Two small servo motors lie across a robot's forearm, each driving a toothed belt. Each needs a mount that lets the belt be tightened. Sizes are from the motor's axis.

- Motor: 40 mm square flange, 30 mm pilot, four M4 threads on a 46 mm circle at the corners.
- Forearm: a machined face level with the motor's flange, with two M4 threads 43 mm below the axis and 28 mm apart. From 23 mm below the axis upward the face is open, for the motor's body.
- Free room on the face: 29 mm to each side, 22 above, 55 below.
- The belt leaves nearly level, 14 mm outside the face, and pulls with up to 150 N.
- At least 2.5 mm of adjustment each way.
- 600 a year, inside a closed cover.

A flat plate does it: steel DC01, 3.04 mm thick, laser-cut and zinc plated. No bend is needed, because the motor's flange and the forearm's face lie in one plane.

The plate is 50 mm wide and 72 high. Two level slots at the bottom let it slide 3 mm each way, and at the end of that travel its edge is at 28 mm, inside the 29 allowed. The pilot hole is 30.3 mm, with four 4.5 mm holes round it.

Above the screws the plate stands free over the opening, so the belt twists it. The pull acts 12.5 mm from the plate's middle: 150 × 12.5 = 1.9 N m, which makes 3 × 1900 / (50 × 3.04²) = 12 MPa. In the plane, 150 N at 43 mm loads the two screws with 230 N each as a couple. With the direct share that is about 240 N, which 1.6 kN of clamping holds at a friction of 0.15.

CAD program (build123d, mm):

```python
"""Motor plate."""

import math
from collections import namedtuple
from build123d import *

def polar(diameter, angles, centre=(0, 0)):
    """Points on a circle: a count of them evenly spaced, or one at each angle."""
    angles = [360 * (k + 0.5) / angles for k in range(angles)] if isinstance(angles, int) else angles
    return [(centre[0] + diameter / 2 * math.cos(math.radians(a)), centre[1] + diameter / 2 * math.sin(math.radians(a))) for a in angles]


STOCK = 2.5  # on cast faces that are machined
LEAD_IN = 0.5
PLATE = 3.04
PITCH = {3: 0.5, 4: 0.7, 5: 0.8, 6: 1, 8: 1.25, 10: 1.5, 12: 1.75, 16: 2, 20: 2.5}
CLEAR = {3: 3.4, 4: 4.5, 5: 5.5, 6: 6.6, 8: 9, 10: 11, 12: 13.5, 16: 18}
TAP_DRILL = {3: 2.5, 4: 3.3, 5: 4.2, 6: 5, 8: 6.8, 10: 8.5, 12: 10.2, 16: 14, 20: 17.5}
Servo = namedtuple("Servo", "square pilot circle screw flange length shaft reach key grams")
TINY = Servo(40, 30, 46, 4, 6, 105, 8, 14, 0, 650)  # the 150 W motor that the plate carries
MOTOR_PLATE, PLATE_SLOTS = (50, 72), [(-14, -43), (14, -43)]  # from the motor's axis


def wrap(circles, inset=0):
    """The outline drawn anticlockwise round circles (u, v, radius); a negative radius is a hollow curve."""
    circles = [(complex(u, v), r - inset if r <= 0 else max(r - inset, 1.5)) for u, v, r in circles]
    normals = []
    for (a, ra), (b, rb) in zip(circles, circles[1:] + circles[:1]):
        sine = (ra - rb) / abs(b - a)
        normals.append((b - a) / abs(b - a) * complex(sine, -math.sqrt(1 - sine * sine)))
    path = []
    for k, (c, r) in enumerate(circles):
        into, out, (d, rd) = normals[k - 1], normals[k], circles[(k + 1) % len(circles)]
        turn = math.atan2((out / into).imag, (out / into).real)
        turn = turn % math.tau if r > 0 else -(-turn % math.tau)
        if r:
            path.append((c + r * into, c + r * into * complex(math.cos(turn / 2), math.sin(turn / 2)), c + r * out))
        path.append((c + r * out, None, d + rd * out))
    return path


def rounded(corners):
    """The outline through corners (u, v) or (u, v, radius)."""
    points, ends = [complex(*c[:2]) for c in corners], []
    for k, (p, corner) in enumerate(zip(points, corners)):
        a, b = [(q - p) / abs(q - p) for q in (points[k - 1], points[(k + 1) % len(points)])]
        r, half = corner[2] if len(corner) > 2 else 0, math.acos(max(-1, (a / b).real)) / 2
        ends.append((p + a * r / math.tan(half), p + (a + b) / abs(a + b) * r * (1 / math.sin(half) - 1), p + b * r / math.tan(half)) if r else (p, None, p))
    return [piece for e, f in zip(ends, ends[1:] + ends[:1]) for piece in ([e] if e[1] is not None else []) + [(e[2], None, f[0])]]


def oblong(u0, u1, v0, v1, r=0):
    return rounded([(u0, v0, r), (u1, v0, r), (u1, v1, r), (u0, v1, r)])


def disc(d, at=(0, 0)):
    return [(complex(*at) + d / 2, complex(*at) - d / 2, complex(*at) + d / 2)]


def slot(a, b, wide):
    return wrap([(*a, wide / 2), (*b, wide / 2)])


ADD, CUT = Mode.ADD, Mode.SUBTRACT


def spot(axis, level, u=0, v=0):
    return Vector({"X": (level, u, v), "Y": (u, level, v), "Z": (u, v, level)}[axis[-1]])


def way(side):
    return spot(side, -1 if side[0] == "-" else 1)


def facing(side, level, u=0, v=0, turn=0):
    """The place whose z axis looks along a side."""
    return Plane(spot(side, level, u, v), x_dir=spot(side, 0, 1, 0), z_dir=way(side)).location * Location((0, 0, 0), (0, 0, turn))


def wire(axis, level, outline):
    at = lambda p: spot(axis, level, p.real, p.imag)
    if len(outline) == 1:
        start, far, _ = outline[0]
        return Wire([Edge.make_circle(abs(start - far) / 2, Plane(at((start + far) / 2), x_dir=spot(axis, 0, 1, 1), z_dir=way(axis)))])
    return Wire([Edge.make_line(at(a), at(b)) if m is None else Edge.make_three_point_arc(at(a), at(m), at(b)) for a, m, b in outline if abs(a - b) > 1e-6])


def prism(axis, outline, a, b, edge=0, holes=(), draft=0):
    """A sketch extruded from a to b, and narrowing that way by its draft; edge: the radius on both rims, or one for each."""
    face, along = Face(wire(axis, a, outline), [wire(axis, a, h) for h in holes]), spot(axis, b - a)
    solid = Solid.extrude_taper(face if face.normal_at().dot(along) > 0 else -face, along, draft) if draft else Solid.extrude(face, along)
    for level, r in zip((a, b), edge if isinstance(edge, tuple) else (edge, edge)):
        if r:
            solid = solid.fillet(r, [e for e in solid.edges() if all(abs((e @ t).dot(spot(axis, 1)) - level) < 1e-4 for t in (0, 0.5, 1))])
    return solid


def pad(axis, outline, a, b, edge=0, holes=(), mode=ADD, draft=0):
    add(prism(axis, outline, a, b, edge, holes, draft), mode=mode)


def round_solid(profile, place=Location()):
    """A profile of (radius, z) corners revolved about the z axis of a place."""
    return Solid.revolve(Face(wire("Y", 0, rounded(profile))), 360, Axis.Z).moved(place)


def spin(profile, place=Location(), mode=ADD):
    add(round_solid(profile, place), mode=mode)


Panel = namedtuple("Panel", "outline holes flaps", defaults=((), ()))
Sheet = namedtuple("Sheet", "thickness place panel drilled", defaults=((),))


def flap_root(f):
    return Location((*f.start, 0), (0, 0, math.degrees(math.atan2(f.end[1] - f.start[1], f.end[0] - f.start[0]))))


def panels(panel, t, place):
    solids = [prism("Z", panel.outline, 0, t, holes=panel.holes).moved(place)]
    for f in panel.flaps:
        root, centre = place * flap_root(f), t + f.radius if f.angle > 0 else -f.radius
        section = Face(wire("Y", 0, oblong(0, math.dist(f.start, f.end), 0, t)))
        solids.append(Solid.revolve(section, abs(f.angle), Axis((0, 0, centre), (f.angle, 0, 0))).moved(root))
        solids += panels(f.panel, t, root * Location((0, 0, centre), (f.angle, 0, 0)) * Location((0, 0, -centre)))
    return solids


def fold(sheet):
    add(panels(sheet.panel, sheet.thickness, sheet.place))
    machine(sheet.drilled)


def holes(d, points):
    return [disc(d, p) for p in points]


Flat = namedtuple("Flat", "name side level outline")  # faced; all that stands over it within the outline goes
Pocket = namedtuple("Pocket", "name side top floor outline")
Seat = namedtuple("Seat", "name side top floor d at cored fit", defaults=((0, 0), 0, False))  # a bore, opened from the diameter cored
Undercut = namedtuple("Undercut", "name side top floor outline through")  # a back face, reached through a bore on the axis
Sunk = namedtuple("Sunk", "name side top floor d points")  # counterbores and spot faces
Reamed = namedtuple("Reamed", "name side top floor d points")
Tapped = namedtuple("Tapped", "name side top floor d points")
FLAT_CLEARS, TAP_RUN_OUT, REAM_RUN_OUT, DRILL_TIP = 8, 2, 1, math.tan(math.radians(20))


def machine(features):
    """Cuts the features, one after another, from the part being built."""
    for f in features:
        up = -1 if f.side[0] == "-" else 1
        if isinstance(f, Flat):
            pad(f.side, f.outline, f.level, f.level + up * FLAT_CLEARS, mode=CUT)
            continue
        deep, over = abs(f.top - f.floor), STOCK + 1
        if isinstance(f, Pocket):
            pad(f.side, f.outline, f.floor, f.top + up * over, mode=CUT)
        elif isinstance(f, Undercut):
            pad(f.side, f.outline, f.top, f.floor, mode=CUT)
        elif isinstance(f, Seat):
            r, c = f.d / 2, LEAD_IN * f.fit
            spin([(0, -deep), (r, -deep), *([(r, -c), (r + c, 0), (r + c, over)] if c else [(r, over)]), (0, over)], facing(f.side, f.top, *f.at), CUT)
        else:
            r = f.d / 2
            if isinstance(f, Tapped):
                core, end = TAP_DRILL[f.d] / 2, deep + TAP_RUN_OUT * PITCH[f.d]
                bottom = [(0, -end - core * DRILL_TIP), (core, -end), (core, -deep), (r, -deep)]
            elif isinstance(f, Reamed):
                bottom = [(0, -deep - REAM_RUN_OUT - r * DRILL_TIP), (r, -deep - REAM_RUN_OUT)]
            else:
                bottom = [(0, -deep - r * DRILL_TIP * (not isinstance(f, Sunk))), (r, -deep)]
            add([round_solid([*bottom, (r, over), (0, over)], facing(f.side, f.top, *p)) for p in f.points], mode=CUT)


def motor_screws(servo, at=(0, 0), turn=0):
    return polar(servo.circle, [turn + 45 + 90 * k for k in range(4)], at)


MOTOR_MOUNT = Sheet(PLATE, Location(), Panel(oblong(-MOTOR_PLATE[0] / 2, MOTOR_PLATE[0] / 2, 21 - MOTOR_PLATE[1], 21, 4),
                                             [disc(TINY.pilot + 0.3), *holes(CLEAR[4], motor_screws(TINY)),
                                              *[slot((u - 3, v), (u + 3, v), CLEAR[4]) for u, v in PLATE_SLOTS]]))
sheet = MOTOR_MOUNT

with BuildPart() as piece:
    fold(sheet)

result = piece.part
```
